Design the lower half of the bracket that carries one side of a drone's tilting camera. With zero at the tilt axis and x outward, the upper half ends at axis height as a half drum, 9.3 mm in radius, from x = 18.2 to 27, with 1.15 mm walls and a pilot for a 1.4 × 5 mm screw at x = 24.2. A 6 mm trunnion turns between the halves and ends at x = 19.7. Beyond it, on one side of the drone, lies a servo's horn that must not turn: 10 mm long, 2.4 high, from x = 20.1 to 21.3, loaded with 15 N mm. Two ribs of the upper half end 0.02 mm above the horn, 4.3 mm to each side of the axis. The ground is 20.5 mm below the axis and 8 mm of that must stay free. Both sides of the drone use the part, 200,000 a year, outdoors in dry weather.

The cap completes the drum, so it follows the same 9.3 mm radius and stays 11.2 mm above the ground. The outer rim is bevelled by 1.7 mm. ABS is enough for a load of 15 N mm, and a half drum moulds without slides.

Its half of the trunnion's bore is 6.2 mm across. Two ribs come up under the horn's arms, 4.3 mm from the axis, and hold the horn between them and the upper half's. With 0.02 mm of play below and above, it can turn by 0.23° either way before it bears on them. That misses the brief, which allows no turn: the cap's ribs must rise 0.1 mm further and end in sharp ridges. That takes up the 0.04 mm of play and leaves 0.06 mm for the screw to crush against the horn.

A single screw holds the cap. Its head goes up a 3 mm well to a seat 1 mm below the joint, so most of the 5 mm thread reaches the upper half and no head stands out below. One screw can't stop the cap from turning, so two tongues, 3 mm wide, rise 1.2 mm inside the upper half's walls. Those curve inward, so the play is 0.13 mm at the joint and 0.06 mm at the tongues' tips.

The model, in CadQuery:

```python
"""Cheek cap."""

import math
import cadquery as cq

WALL = 1.0
STOUT = 1.15
CLEAR = 1.6
COUNTERBORE = 3
CHEEK_IN, CHEEK_OUT, CHEEK_RADIUS, CHEEK_CHAMFER = 18.2, 27, 9.3, 1.7
CHEEK_SCREW = 24.2
TRUNNION = 6
HORN = (20.1, -5, 21.3, 5, -1.2, 1.2)


def lean(height, draft):
    return abs(height) * math.tan(math.radians(draft))


def block(x0, y0, x1, y1, root, tip, draft=0.75):
    """A rectangle at height root, drawn to height tip with draft."""
    length, width = abs(x1 - x0), abs(y1 - y0)
    inset = 2 * lean(tip - root, draft)
    return (
        cq.Workplane("XY", origin=((x0 + x1) / 2, (y0 + y1) / 2, root))
        .rect(length, width)
        .workplane(offset=tip - root)
        .rect(length - inset, width - inset)
        .loft(ruled=True)
    )


def post(x, y, diameter, root, tip, draft=0.75):
    """A boss or core pin that has its diameter at the tip and grows toward the root."""
    cone = cq.Solid.makeCone(
        diameter / 2 + lean(tip - root, draft),
        diameter / 2,
        abs(tip - root),
        cq.Vector(x, y, root),
        cq.Vector(0, 0, tip - root),
    )
    return cq.Workplane(obj=cone)


def drum(radius, x0, x1, bevel, depth):
    """A drum on the tilt axis whose ends have draft both ways from the level split."""
    radius, x0, x1 = radius - depth, x0 + depth, x1 - depth
    bevel -= 0.58 * depth
    profile = [(x0 - 1, 0), (x0 - 1, radius), (x1 - bevel, radius), (x1 + 0.3, radius - bevel - 0.3), (x1 + 0.3, 0)]
    barrel = cq.Workplane("XY").polyline(profile).close().revolve(360, (0, 0, 0), (1, 0, 0))
    inset = 2 * lean(12, 1)
    ends = (
        cq.Workplane("XY", origin=((x0 + x1) / 2, 0, -12))
        .rect(x1 - x0 - inset, 40 - inset)
        .workplane(offset=12)
        .rect(x1 - x0, 40)
        .workplane(offset=12)
        .rect(x1 - x0 - inset, 40 - inset)
        .loft(ruled=True)
    )
    return barrel.intersect(ends)


def cheek_skin(depth):
    return drum(CHEEK_RADIUS, CHEEK_IN, CHEEK_OUT, CHEEK_CHAMFER, depth)


middle = cheek_skin(WALL / 2)

cap = (
    cheek_skin(0)
    .cut(cheek_skin(STOUT))
    .cut(cq.Workplane("XY").box(80, 80, 40, centered=(True, True, False)))
)

# Two ribs that bear on the arms of the servo's horn.
for y in (-4.3, 4.3):
    rib = block(CHEEK_IN + 0.6, y - 0.7, HORN[2] + 0.3, y + 0.7, -8.2, -(HORN[5] + 0.02))
    cap = cap.union(rib.intersect(middle))

# The screws' boss, run into the outer wall.
boss = COUNTERBORE + 2 * WALL
lug = post(CHEEK_SCREW, 0, boss, -CHEEK_RADIUS, 0, 0.6).union(
    block(CHEEK_SCREW, 0.1 - boss / 2, CHEEK_OUT, boss / 2 - 0.1, -CHEEK_RADIUS, 0, 0.6)
)
cap = cap.union(lug.intersect(middle))

# two tongues locate it in the top half
inner = CHEEK_RADIUS - STOUT - 0.15
for side in (1, -1):
    for reach, tip in ((inner + 0.1, 1.2), (CHEEK_RADIUS, 0)):
        tongue = block(20.5, side * (inner - STOUT), 23.5, side * reach, -6, tip)
        cap = cap.union(tongue.intersect(middle))

cheek_bore = (
    cq.Workplane("YZ", origin=(CHEEK_IN - 1, 0, 0))
    .circle((TRUNNION + 0.2) / 2)
    .extrude(1 + STOUT + 0.3)
)
cheek_screw_well = post(CHEEK_SCREW, 0, COUNTERBORE, -CHEEK_RADIUS - 1, -WALL, 0.6)
screw_hole = cq.Workplane("XY", origin=(CHEEK_SCREW, 0, -2)).circle(CLEAR / 2).extrude(3)

result = cap.cut(cheek_bore).cut(cheek_screw_well).cut(screw_hole)
```
